A clamped sleeve holds each sliding leg of a conveyor stand. One design serves all four corners: on top of the cross member at the front, turned over and underneath at the rear.

- The leg is 25 mm square and must not turn. At its limit 85 mm of it is still inside.
- The cross members, 30 mm deep and 40 high, start 20 mm from the leg's axis. Two countersunk M8 screws, 54 mm apart, enter the frame 35 mm from it.
- An M8 screw, often loosened, clamps the leg from one side with 5 kN through a loose steel plate 28 x 40 x 4 mm. The plate's edge towards the frame has a notch 4 mm wide and 6 mm deep, 11 mm from its middle towards the lug, where a 3 mm pin stops the plate lengthwise. It must not fall out when the leg is removed.
- Each leg pushes up with 527 N, up to 31 mm off its axis.
- Sideways, stay within 42 mm of the leg's axis.
- 1,200 a year, used indoors with some oil.

A square bore, a pocket for the plate, a flange and a lug are wanted in one piece, and welding would distort the bore. At 1,200 a year a die pays, so the sleeve is gravity die cast in A356, heat treated to T6 and powder coated with the bore masked.

The bore is broached to 25.4 mm, which takes out the core's draft and leaves the leg 0.2 mm a side. Beside it runs a channel at least 28.4 mm wide. The plate slides in from one end and can't pass into the narrower bore. The sleeve is 110 mm high with the plate in the middle, so the plate ends 75 mm from either mouth and 85 mm of leg covers it fully.

A pad reaches 30 mm from the axis and is tapped M12 x 1.25 for a steel thread insert, because the screw is often loosened.

At the front the leg levers the 9 mm lug up about its end, 47 mm from the axis: 527 × 47 / 12 = 2.1 kN on the screws, or 3.4 kN with the load 31 mm further out. The 42 mm of lug left beside the countersinks then sees 527 × 66 / (42 × 8.4² / 6) = 70 MPa.

The part in CadQuery (millimetres):

```python
"""Sleeve."""

import cadquery as cq

M12 = 12
CLEAR = 9
CSK_D = 17.92
INSIDE_R = 1
RAIL_W = 30
LEG = 25
SLEEVE_H, SLEEVE_W, SLEEVE_NOSE = 110, 48, 19
FLANGE_X, SEAT_X = 13, 20  # front and back of the flange, from the leg's axis
FLANGE_W, FLANGE_TIP = 80, 60
LUG_X, LUG_T, LUG_PITCH = 47, 9, 54
LUG_Z = SLEEVE_H / 2 - LUG_T
LUG_HOLES = [(SEAT_X + RAIL_W / 2, s * LUG_PITCH / 2) for s in (1, -1)]
LUG_SINK = 0.7  # the screw heads end flush with the drafted face
PAD_H, PAD_Y = 20, 30
DRAFT, CORE_DRAFT = 1.5, 1
BORE, BORE_R = LEG + 0.4, 2
PRESS_W, PRESS_L, PRESS_T = 28, 40, 4  # wider than the bore, so that it can't fall into it
KEEPER_D = 3
KEEPER_Y = -14.7
KEEPER_Z = 11
CHANNEL_W, CHANNEL_END = PRESS_W + 0.4, PRESS_L / 2 + 1  # takes the plate; open at the sleeve's narrow end
CHANNEL_LIP, CHANNEL_FLOOR = LEG / 2 - 0.8, LEG / 2 + PRESS_T + 0.6


def make_sleeve_casting():
    """The outside, parted at the flange's front.

    The two faces that seat on the frame are drawn as machined; the casting needs stock on both and draft under the lug.
    """
    flange = (
        cq.Workplane("YZ", origin=(FLANGE_X, 0, 0))
        .polyline([(-FLANGE_TIP / 2, -SLEEVE_H / 2), (FLANGE_TIP / 2, -SLEEVE_H / 2),
                   (FLANGE_W / 2, SLEEVE_H / 2), (-FLANGE_W / 2, SLEEVE_H / 2)])
        .close()
        .extrude(LUG_X - FLANGE_X, taper=DRAFT)
    )
    seat = (
        cq.Workplane("XY")
        .box(LUG_X - SEAT_X, 2 * FLANGE_W, SLEEVE_H + LUG_Z, centered=(False, True, False))
        .translate((SEAT_X, 0, -SLEEVE_H))
    )
    body = (
        cq.Workplane("ZY", origin=(FLANGE_X, 0, 0))
        .rect(SLEEVE_H, SLEEVE_W)
        .extrude(FLANGE_X + SLEEVE_NOSE, taper=DRAFT)
    )
    # pad for the clamp screw
    pad = (
        cq.Workplane("ZY", origin=(FLANGE_X, -PAD_Y / 2, 0))
        .rect(PAD_H, PAD_Y)
        .extrude(FLANGE_X + SLEEVE_NOSE, taper=DRAFT)
    )
    flange_roots = cq.selectors.BoxSelector(
        (FLANGE_X - 1, -PAD_Y - 1, -SLEEVE_H / 2 + 1), (FLANGE_X + 1, PAD_Y + 1, SLEEVE_H / 2 - 1))
    pad_roots = cq.selectors.BoxSelector(
        (1 - SLEEVE_NOSE, -SLEEVE_W / 2 - 1, -PAD_H / 2 - 1), (FLANGE_X - 1, -SLEEVE_W / 2 + 1, PAD_H / 2 + 1))
    return (
        flange.cut(seat).union(body).union(pad)
        .edges(flange_roots + pad_roots).fillet(2.5)
        .faces(">X").edges().sort(lambda e: e.Length())[:2].fillet(3)
        .faces("<X").edges().filter(lambda e: abs(e.startPoint().y - e.endPoint().y) < 0.01).fillet(1.5)
    )


def make_sleeve_channel():
    """With the leg's bore it forms a T-slot, whose lips keep the pressure plate."""
    profile = cq.Sketch().rect(CHANNEL_FLOOR - CHANNEL_LIP, CHANNEL_W).vertices().fillet(INSIDE_R).reset()
    return (
        cq.Workplane("YX", origin=(0, -(CHANNEL_LIP + CHANNEL_FLOOR) / 2, CHANNEL_END))
        .placeSketch(profile)
        .extrude(CHANNEL_END + SLEEVE_H / 2, taper=-CORE_DRAFT)
    )


bore = cq.Workplane("XY").rect(BORE, BORE).extrude(SLEEVE_H, both=True).edges("|Z").fillet(BORE_R)

sleeve = (
    make_sleeve_casting()
    .cut(make_sleeve_channel())
    .cut(bore)
    .copyWorkplane(cq.Workplane("XY", origin=(0, 0, SLEEVE_H / 2)))
    .pushPoints(LUG_HOLES)
    .cskHole(CLEAR, CSK_D + 2 * LUG_SINK, 90)
    .copyWorkplane(cq.Workplane("YZ", origin=(SEAT_X, KEEPER_Y, KEEPER_Z)))
    .hole(KEEPER_D, 7)
    .copyWorkplane(cq.Workplane("XZ", origin=(0, -PAD_Y, 0)))
    .hole(M12, PAD_Y - LEG / 2)
)

result = sleeve
```
